A servo turns a robot's limb through this disc, which sits on the output shaft and has the limb's bracket screwed to its face. Heights are from the shaft's end.

- Shaft: 25-tooth spline, 5.94 mm across, module 0.22, 30 degree flanks, 3.6 mm long, with an M3 thread in its end for an 8 mm screw.
- Bracket face 1.1 mm above the shaft's end. The bracket has an 8 mm centre hole and eight holes for 2 mm screws on a 14 mm circle.
- The servo's case lies 5.4 mm below the shaft's end and must not be touched.
- Torque up to 1.62 N m, both ways.
- It goes on by hand, without shake.
- 20,000 a year, for indoor robots.

The spline decides whether plastic will do. At a mean radius of 2.84 mm, 1.62 N m is about 570 N, spread over 25 teeth x 3 mm x 0.27 mm = 20 mm². That is 28 MPa, which PA6-GF30 stands, so the horn is moulded with its socket.

The socket is 3.4 mm deep and 0.01 mm tight, for a push fit, with a tapered mouth to find the teeth. The hub round it is 8.4 mm across, leaving 1.2 mm of wall.

The disc is 20 mm across and 4.5 deep, hollow underneath to keep its main walls near 1.2 mm. Each bracket screw gets a 4 mm post with a 1.5 mm hole, tied to hub and rim. A boss 7.8 mm across and 0.5 high centres the bracket in its hole and carries the M3 screw's head. The lower edge stays 2 mm off the case.

CAD program (CadQuery, mm):

```python
"""Horn. Its lower edge lies on z = 0, 3.4 mm below the shaft's end, and its bracket face is up.

SHAFT_TOP and HORN_Z are heights in the servo, of the shaft's end and of this lower edge.
"""

import math
import cadquery as cq

WALL = 1.2
SLIP = 0.1
PANEL_DRAFT = 8
PANEL_EDGE_R = 0.3
RIB, ROOT_R, TAPER = 0.9, 0.4, 0.05  # ribs, inside corners, and the draft of a boss on its radius
SPLINE_MODULE, SPLINE_TEETH, SPLINE_ANGLE = 0.22, 25, 30  # the 25-tooth servo spline, 5.9 across
HORN_PRESS = 0.01  # a push fit
SOCKET_MODULE = SPLINE_MODULE - HORN_PRESS / (SPLINE_TEETH + 2)
SHAFT_TOP = 33.4
HORN_D, HORN_H, HORN_Z, HORN_DRAFT = 20, 4.5, 30, 1
HORN_BOSS_D, HORN_BOSS_H, HORN_BOSS_R, HORN_BORE = 7.8, 0.5, 0.25, 3.2
HORN_HOLES = 8
HORN_HOLE_D = 1.5
HORN_CIRCLE = 14
HORN_HUB_D, HORN_POST_D, HORN_POST_Z, HORN_RIB_L = 8.4, 4, 0.5, 2  # the posts take the bracket's 2 mm screws
SOCKET_MINOR_D, SOCKET_LEAD_IN = 5.4, 0.4


def tip_d(module):
    return module * (SPLINE_TEETH + 2)


def root_d(module):
    return module * (SPLINE_TEETH - 2.5)


def spline_tooth(module, height):
    """One involute spur tooth, on +X."""
    angle = math.radians(SPLINE_ANGLE)
    base = module * SPLINE_TEETH / 2 * math.cos(angle)
    root, tip = root_d(module) / 2, tip_d(module) / 2
    thick = math.pi / 2 / SPLINE_TEETH + math.tan(angle) - angle

    def flank(r, side):
        roll = math.acos(min(base / r, 1))
        half = thick - math.tan(roll) + roll
        return r * math.cos(half), side * r * math.sin(half)

    start = max(base, root)
    radii = [start + (tip - start) * k / 4 for k in range(5)]
    return (
        cq.Workplane("XY")
        .moveTo(*flank(0.95 * root, 1))
        .lineTo(*flank(start, 1))
        .spline([flank(r, 1) for r in radii[1:]], includeCurrent=True)
        .threePointArc((tip, 0), flank(tip, -1))
        .spline([flank(r, -1) for r in radii[-2::-1]], includeCurrent=True)
        .lineTo(*flank(0.95 * root, -1))
        .close()
        .extrude(height)
        .val()
    )


socket = SHAFT_TOP - HORN_Z
horn = (
    cq.Workplane("XY")
    .circle(HORN_D / 2)
    .extrude(HORN_H, taper=HORN_DRAFT)
    .edges(">Z")
    .fillet(PANEL_EDGE_R)
    .faces(">Z")
    .workplane()
    .circle(HORN_BOSS_D / 2)
    .extrude(HORN_BOSS_H, taper=PANEL_DRAFT)
    .edges(">Z")
    .fillet(HORN_BOSS_R)
)
hollow = (
    cq.Workplane("XY")
    .circle(HORN_D / 2 - WALL)
    .extrude(HORN_H - WALL, taper=HORN_DRAFT)
    .edges(">Z")
    .fillet(ROOT_R)
)
horn = horn.cut(hollow)

# hub, screw posts and ribs
hub = cq.Solid.makeCone(HORN_HUB_D / 2, HORN_HUB_D / 2 + TAPER, HORN_H - WALL)
post_h = HORN_H - WALL - HORN_POST_Z
level = cq.Workplane("XY", origin=(0, 0, HORN_POST_Z))
posts = level.polarArray(HORN_CIRCLE / 2, 0, 360, HORN_HOLES).circle(HORN_POST_D / 2).extrude(post_h)
webs = (
    level.polarArray(HORN_CIRCLE / 2, 0, 360, HORN_HOLES)
    .rect(HORN_D - HORN_CIRCLE - WALL, HORN_POST_D / 2)
    .extrude(post_h)
)
ribs = (
    level.polarArray(HORN_HUB_D / 2 + HORN_RIB_L / 4, 0, 360, HORN_HOLES)
    .rect(HORN_RIB_L, RIB)
    .extrude(post_h)
)
horn = horn.union(hub).union(posts).union(webs).union(ribs)

# socket for the 25-tooth spline
tooth = spline_tooth(SOCKET_MODULE, socket)
teeth = (
    cq.Workplane("XY")
    .polarArray(0, 0, 360, SPLINE_TEETH)
    .eachpoint(lambda loc: tooth.moved(loc))
)
lead_in = cq.Solid.makeCone(tip_d(SPLINE_MODULE) / 2 + SLIP, SOCKET_MINOR_D / 2 - TAPER, SOCKET_LEAD_IN)
horn = (
    horn.cut(teeth)
    .cut(cq.Workplane("XY").circle(SOCKET_MINOR_D / 2).extrude(socket))
    .cut(lead_in)
)

horn = horn.cut(cq.Workplane("XY").circle(HORN_BORE / 2).extrude(2 * HORN_H))
horn = horn.faces(">Z").edges(cq.selectors.RadiusNthSelector(0)).fillet(HORN_BOSS_R)
screw_holes = (
    cq.Workplane("XY")
    .polarArray(HORN_CIRCLE / 2, 0, 360, HORN_HOLES)
    .circle(HORN_HOLE_D / 2)
    .extrude(2 * HORN_H)
)

result = horn.cut(screw_holes)
```
